Screened keystone jacks need a conductive path to a steel frame, whatever their play, and this part provides it for a group of six. Take the middle of its rear face, level with the ports, as the datum. The jacks stand at 17.6 mm pitch in holes of 14.8 x 19.6 mm; their shells are 14.5 mm wide. A plastic holder backs the part with a floor and ceiling 24.2 mm apart over their outer faces. Its end posts are 105.1 mm apart over their outer faces, each with a nub 3.8 mm wide, 5.6 to 7 mm ahead of the datum. The holder's front wall, 105.9 mm wide, begins 9 mm ahead. The frame's edges lie 14.2 mm below and 14.4 mm above, 11 to 12.2 mm ahead. The holder has supports to bend over at x = ±26, and a latch 22 mm wide under its middle. The part's rear face stands in an opening of 106.5 x 26.2 mm. Jacks are changed now and then, indoors. Make 120,000 a year.

Contact has to survive the play, so the part itself must be a spring. Phosphor bronze strip, 0.3 mm thick and nickel plated, conducts and springs. A progressive die cuts and folds it with 0.6 mm radii, two thicknesses.

Between neighbouring ports stand two fingers, 1.8 mm wide and 8 mm long, one for each jack. They lean 4.5 degrees and reach 8 x sin 4.5° = 0.6 mm into the port. An end port has only one finger, so that one leans 7.5 degrees and reaches 1.0 mm.

Top and bottom lips flare outward by 10.5 degrees and run on as four tongues, tapering from 10 to 2.5 mm. Unbent, each would overlap the frame's edge by about 0.65 mm. Two press up and two down, so a holder lying to one side cannot unload them all.

End cheeks 17 mm wide have holes that snap over the nubs. The lower lip is cut away over 23 mm for the latch. Contact force remains to be measured.

CAD program (CadQuery, mm):

```python
"""Jack plate. The brief's datum lies at (0, -11, 18.8) here; +y is ahead and +z is up."""

from math import cos, radians, sin, tan
import cadquery as cq

PLAY, CUT_PLAY = 0.2, 0.3  # usual, and where bends, welds or paint add their scatter
STEEL = 1.2
BACK_Y = -11
PORT_W = 14.8
PORT_H = 19.6
PORT_PITCH, PORT_Z = 17.6, 18.8
PORT_XS = [(i - 2.5) * PORT_PITCH for i in range(6)]
DIVIDER_XS = [(i - 3) * PORT_PITCH for i in range(7)]
DIVIDER_W = PORT_PITCH - PORT_W
PORT_LOW, PORT_TOP = PORT_Z - PORT_H / 2, PORT_Z + PORT_H / 2
TOOL_NOTCH = (3.6, 1.2)  # a screwdriver reaches the jack's latch here
PLATE_T, PLATE_R, PLATE_W, PLATE_Z = 0.3, 0.6, 105.9, (6.1, 31.7)
PRONG_W, PRONG_L, PRONG_LEAN, PRONG_ZS = 1.8, 8, 4.5, (14.8, 23.4)  # they press on the jacks' shells
END_LEAN = 7.5  # an end port's single prong takes up all the side play of jack and plate
PLATE_LIP, TONGUE_ROOT, TONGUE_TIP, TONGUE_XS = 1.7, 10, 2.5, (-26, 26)
TONGUE_FLARE = 10.5
CHEEK_W, NUB_W, NUB_Y = 17, 4, (-5.4, -4)  # end cheeks snap over the holder's nubs
SEAT_Y = BACK_Y + PLATE_T
WALL_Y = (-2, -0.9)  # the jack's nose, 9.75 long, stands in this wall
NUB_Z = (PORT_Z - NUB_W / 2, PORT_Z + NUB_W / 2)
LATCH_W = 22


def block(width, y, z, xs=(0,)):
    """Boxes of one width over the ranges y and z, one at each of xs."""
    centres = [(x, sum(y) / 2, sum(z) / 2) for x in xs]
    return cq.Workplane("XY").pushPoints(centres).box(width, abs(y[1] - y[0]), abs(z[1] - z[0]))


def bent(workplane, points, thickness, radius):
    """The section of a sheet that is bent along this middle line."""
    points = [cq.Vector(*point) for point in points]
    half, up = thickness / 2, cq.Vector(0, 0, 1)
    start = points[0] + (points[1] - points[0]).normalized().cross(up) * half
    section = workplane.moveTo(start.x, start.y)
    # Along the right-hand side of the line, across its end, and back along the other side
    for path in (points, points[::-1]):
        for before, corner, after in zip(path, path[1:], path[2:]):
            d1, d2 = (corner - before).normalized(), (after - corner).normalized()
            setback = (radius + half) * tan(d1.getAngle(d2) / 2)
            a = corner - d1 * setback + d1.cross(up) * half
            b = corner + d2 * setback + d2.cross(up) * half
            section = section.lineTo(a.x, a.y).tangentArcPoint(b, relative=False)
        side = (path[-1] - path[-2]).normalized().cross(up) * half
        a, b = path[-1] + side, path[-1] - side
        section = section.lineTo(a.x, a.y).lineTo(b.x, b.y)
    return section.close()


def polar(centre, radius, angle):
    return centre[0] + radius * cos(radians(angle)), centre[1] + radius * sin(radians(angle))


t, zone = PLATE_T, PLATE_T + PLATE_R
y, low, top = BACK_Y + t / 2, PLATE_Z[0] + t / 2, PLATE_Z[1] - t / 2
reach = STEEL - PLAY - y

# face with two flared lips, which run on as tapered earth tongues
line = [polar((y, low), reach, -TONGUE_FLARE), (y, low), (y, top), polar((y, top), reach, TONGUE_FLARE)]
plate = bent(cq.Workplane("YZ"), line, t, PLATE_R).extrude(PLATE_W / 2, both=True)

root, tip = TONGUE_ROOT / 2, TONGUE_TIP / 2
outline = [(-PLATE_W / 2, PLATE_LIP)]
for x in TONGUE_XS:
    outline += [(x - root, PLATE_LIP), (x - tip, reach + 0.1), (x + tip, reach + 0.1), (x + root, PLATE_LIP)]
outline += [(PLATE_W / 2, PLATE_LIP), (PLATE_W / 2, reach + 1), (-PLATE_W / 2, reach + 1)]
for z, flare in (low, -TONGUE_FLARE), (top, TONGUE_FLARE):
    lip = cq.Workplane("XY", origin=(0, y, z)).transformed(rotate=(flare, 0, 0))
    plate = plate.cut(lip.polyline(outline).close().extrude(t, both=True))
    if flare < 0:  # room for the bottom latch
        latch_low = zone - t / 2
        plate = plate.cut(
            lip.pushPoints([(0, (latch_low + PLATE_LIP) / 2)])
            .rect(LATCH_W + 1, PLATE_LIP - latch_low)
            .extrude(t, both=True)
        )

plate = plate.cut(block(PORT_W, (BACK_Y, SEAT_Y), (PORT_LOW, PORT_TOP), PORT_XS))
plate = plate.cut(block(TOOL_NOTCH[0], (BACK_Y, SEAT_Y), (PORT_TOP, PORT_TOP + TOOL_NOTCH[1]), PORT_XS))

# Each tab is bent forward from an edge, between two reliefs: (edge, side of the metal, z, width, length, lean)
tabs = [(x - s * DIVIDER_W / 2, s, z, PRONG_W, PRONG_L, END_LEAN if x == s * DIVIDER_XS[1] else PRONG_LEAN)
        for x in DIVIDER_XS[1:-1] for s, z in zip((1, -1), PRONG_ZS)]
tabs += [(-s * PLATE_W / 2, s, PORT_Z, CHEEK_W, WALL_Y[0] - CUT_PLAY - y, 0) for s in (1, -1)]
for edge, side, z, width, length, lean in tabs:
    plate = plate.cut(block(2 * zone, (BACK_Y, SEAT_Y), (z - width / 2 - 0.5, z + width / 2 + 0.5), [edge]))
    corner = (edge + side * t / 2, y)
    line = [(edge + side * (zone + 0.1), y), corner, polar(corner, length, 90 + side * lean)]
    tab = bent(cq.Workplane("XY", origin=(0, 0, z)), line, t, PLATE_R).extrude(width / 2, both=True)
    plate = plate.union(tab)

plate = plate.cut(block(2 * PLATE_W, (NUB_Y[0] - 0.1, NUB_Y[1] + PLAY), (NUB_Z[0] - 0.1, NUB_Z[1] + 0.1)))

result = plate
```
